At the root of a robot hand, one part guides the locking balls and takes the twist between hand and arm. Heights are from the hand's end face.

- Twenty 3 mm balls roll on it at height 6.15, their centres on a radius of 17.52. Their cage, 32.1 mm inside, rests on it at 1.8 and lifts by 1.75 to let the balls sink 0.65 inward.
- The arm's crown has ten teeth at 35 mm diameter, made for notches 4.8 mm wide and 1.1 deep. Toward the palm the gap between two teeth is filled, so that the hand fits one way only.
- The hand's flange lies at 11.3, with a central boss of 15.97 mm that reaches down to 1.1, four M3 screws on a 22 mm circle and a 2 mm locating pin on the same circle. The pin lies toward the palm, the screws 45° and 135° to either side of it.
- An electrical plug comes up through the middle, into a socket in the boss.
- Twist: 15 kg on the outermost finger, 32 mm off the axis, or about 5 N m.
- Pull: 15 kg hung from the hooked fingers, or 150 N along the axis. The balls' cage passes it to this part.
- 200 a year.

Balls rolling under load would dent aluminium, so this is 42CrMo4, turned and milled, hardened to 54 HRC and ground.

It is a cup. The 32 mm barrel is the race, and a rim of 35 mm, 1.8 high, carries the cage. The bottom, 1.2 mm thick, lies against the flange with holes for screws and pin; its 16.05 mm bore centres on the boss. The mouth is 29.4 mm wide and clears the screws' heads, which reach out to 27.5 mm.

A round groove in the race takes the balls when the cage is up. Locked, they touch the race 0.5 mm below its edge. The wall behind the groove is 0.7 mm.

Ten notches in the rim, 4.8 wide and 1.1 deep, form the dogs, and the dog toward the palm is cut away for the filled gap. If a single dog took all 5 N m, it would carry 310 N on 3.1 mm², or 100 MPa.

The pull comes from the cage onto the rim. Where the rim is notched, 0.7 mm of its height is left. Were it so thin all round, 150 N would shear 70 mm², at 2 MPa.

CAD program (CadQuery, mm):

```python
"""End ring. A hardened cup: the balls' race, and the crown of dogs that takes the torque about the forearm. The dog on the palm side is left out, so that the hand goes on one way only.
The arm's socket pushes the cage up, so that the balls give way; the spring then drives them onto the race and out into the arm's groove."""

import cadquery as cq

PIN_COATED = 2.06
LEAD_IN = 0.3
CLEAR = {2: 2.2, 2.5: 2.7, 3: 3.2}  # ISO 273, fine
SLIDE_PLAY = 0.05
FLANGE = (39.3, 11.3, 14.3)  # diameter, from, to
PLUG_D, PLUG_MOUTH, PLUG_WEB, PLUG_PILOT = 32, 29.4, 10.1, 16
CAGE_Z = (1.8, 7.7)
WRIST_BALL = 3
WRIST_BALL_R = 17.52
WRIST_BALL_Z = 6.15
END_RING_D, END_NOTCHES, END_NOTCH = 35, 10, (4.8, 1.1)
BALL_LIFT, BALL_DROP = 1.75, 0.65  # pushed up against the spring, the balls drop into a groove; locked, they stand 0.5 below its edge
WRIST_PCD = 22
WRIST_PIN = (0, WRIST_PCD / 2)  # toward the palm, which is +y; clocks the ring on the hand's flange

(wide, deep), top, race, inner = END_NOTCH, FLANGE[1], PLUG_D / 2, (PLUG_PILOT + SLIDE_PLAY) / 2

ring = (
    cq.Workplane("XZ")
    .polyline([
        (PLUG_MOUTH / 2, 0),
        (END_RING_D / 2 - LEAD_IN, 0),
        (END_RING_D / 2, LEAD_IN),
        (END_RING_D / 2, CAGE_Z[0]),
        (race, CAGE_Z[0]),
        (race, top - LEAD_IN),
        (race - LEAD_IN, top),
        (inner, top),
        (inner, PLUG_WEB),
        (PLUG_MOUTH / 2, PLUG_WEB),
    ])
    .close()
    .revolve(360, (0, 0, 0), (0, 1, 0))
)

groove = (
    cq.Workplane("XZ")
    .moveTo(WRIST_BALL_R - BALL_DROP, WRIST_BALL_Z + BALL_LIFT)
    .circle(WRIST_BALL / 2)
    .revolve(360, (0, 0, 0), (0, 1, 0))
)
notches = (
    cq.Workplane("XY")
    .polarArray(END_RING_D / 2, 0, 360, END_NOTCHES)
    .box(2 * wide, wide, deep, centered=(True, True, False))
)
palm_gap = cq.Workplane("XY").box(2 * wide, END_RING_D, deep, centered=(True, False, False))
screws = (
    cq.Workplane("XY", origin=(0, 0, PLUG_WEB))
    .polarArray(WRIST_PCD / 2, 45, 360, 4)
    .circle(CLEAR[3] / 2)
    .extrude(top - PLUG_WEB)
)
pin = (
    cq.Workplane("XY", origin=(0, 0, PLUG_WEB))
    .moveTo(*WRIST_PIN)
    .circle(PIN_COATED / 2)
    .extrude(top - PLUG_WEB)
)

result = ring.cut(groove).cut(notches).cut(palm_gap).cut(screws).cut(pin)
```
